An air clamp that lifts finished coils hangs from two vertical rods by this link. Taking the lift rod as zero, with y towards the back, the guide rod is at y 87. Both have M6 threads in their lower ends, and the lift can push or pull with up to 188 N. The clamp's body hangs below, from x -28 to 22 and y 13 to 71, held by two M5 screws at x -15 and 12, y 59. A 22 mm round boss on the body rises past the link at x -12, y 35. The clamp's moving slide travels up and down just outside x -28 and must not touch. The link travels with the lift, so keep it light; we need 120 a year.

A flat plate is the shortest way between the rods and the clamp. I mill it from 6061, 59 × 107 × 8 mm, with 2 mm corners, and anodise it.

Bending decides the thickness. The boss's 23 mm hole leaves only 36 mm of the width. With 188 N at the lift rod, 35 mm away, the stress there is 6,580 / 384 = 17 MPa. It is highest at the clamp's screws when the lift pulls: they are 59 mm from the rod, their holes leave 48 mm, and the stress is 11,092 / 512 = 22 MPa. That is low for 6061, so 8 mm is stiff without being heavy.

The left edge stops at x -27, 1 mm short of the passing slide, and a narrow 3.5 mm web remains beside the boss. The rod screws go up from below through 6.6 mm holes; their heads lie clear of the clamp's body at both ends. The clamp's own screws go down from above through 5.5 mm holes, so it can be removed without disturbing the rods.

The part in OpenSCAD (millimetres):

```openscad
// Hanger. The lift rod is at x 0, y -35 here, so y is 35 less than in the brief; the underside is at z -162.

$fn = 96;

clear_5 = 5.5;  // ISO 273, medium
clear_6 = 6.6;
unloader_rod_at = [0, -35];
unloader_guide_at = [0, 52];
hanger_z = -162;
hanger_t = 8;
hanger_screws = [for (x = [-15, 12]) [x, 24]];
slide_x = [-28, 22];
slide_boss_d = 22;
slide_rod_at = [-12, 0];
corner_r = 2;
eps = 0.01;

module plate(us, vs, t, radius) {
    linear_extrude(t)
        translate([us[0] + radius, vs[0] + radius])
            offset(r = radius)
                square([us[1] - us[0] - 2 * radius, vs[1] - vs[0] - 2 * radius]);
}

module holes(d, points, t) {
    for (p = points)
        translate([p[0], p[1], -eps])
            cylinder(d = d, h = t + 2 * eps);
}

module hanger() {
    translate([0, 0, hanger_z])
        difference() {
            plate([slide_x[0] + 1, 32], [unloader_rod_at[1] - 10, unloader_guide_at[1] + 10], hanger_t, corner_r);
            holes(clear_6, [unloader_rod_at, unloader_guide_at], hanger_t);
            holes(clear_5, hanger_screws, hanger_t);
            holes(slide_boss_d + 1, [slide_rod_at], hanger_t);
        }
}

hanger();
```
